Prints are laid down on this plate, at up to 140 °C. It must stay flat when hot and warm up quickly.

Everything is measured from the plate's middle, x to the rear. The nozzles cover x = ±150 mm and y = ±200 mm, and nothing may stand up there. Three M4 countersunk levelling screws come through from above at (−157, 0), (157, −170) and (157, 170) mm, each drawn down against a spring. A self-adhesive 1,000 W heater mat, 280 × 400 mm, covers the middle of the underside. An earth lead with an M3 ring arrives from below at (152, 110) mm. On its way up to the nozzles the plate passes an opening that ends 173 mm behind its middle and 218 mm to each side.

The heaviest print weighs 10 kg. Each printer has one plate; we make 400 a year.

Flatness when hot decides the stock. Cast aluminium tooling plate has little internal stress, comes with both faces milled flat, and spreads the mat's heat sideways. Only the outline and holes are then machined.

The plate is 330 × 420 mm, so the print area has a border of 15 mm at front and rear and 10 mm at the sides. The three levelling holes lie in that border: countersinks 9 mm across end 2.5 mm outside the print area, and the heads lie flush with the surface.

Thickness trades stiffness against warm-up. At 5 mm the plate weighs 1.9 kg and takes 1.7 kJ per kelvin, so 1,000 W lifts it by 120 K in about 200 s before losses. At 8 mm that would be about 320 s.

The earth screw has its own M3 thread through the plate, outside the mat. Black heat-proof paint protects the surface, with the threads masked.

The part in OpenSCAD (millimetres):

```openscad
// Build plate.

$fn = 96;

SCREW = 4;
CLEAR = 4.5;
PLATE_EARTH = [152, 110];
BED = [330, 420, 5];
LEVEL_POINTS = [[-157, 0], [157, -170], [157, 170]];  // about the bed's middle
CORNER_R = 3;
eps = 0.01;

module drill(points, d, depth) {
    for (p = points)
        translate([p[0], p[1], BED[2] - depth - eps])
            cylinder(d = d, h = depth + 2 * eps);
}

// Seats for ISO 10642 heads in a face that looks up.
module countersink(points, size, clear, depth) {
    head_r = 1.12 * size;
    sink = head_r - clear / 2;  // 90 degree cone

    drill(points, clear, depth);
    for (p = points)
        translate([p[0], p[1], BED[2] - sink])
            cylinder(r1 = clear / 2, r2 = head_r + eps, h = sink + eps);
}

difference() {
    linear_extrude(BED[2])
        offset(r = CORNER_R)
            square([BED[0] - 2 * CORNER_R, BED[1] - 2 * CORNER_R], center = true);
    countersink(LEVEL_POINTS, SCREW, CLEAR, BED[2]);
    drill([PLATE_EARTH], 3, BED[2]);
}
```
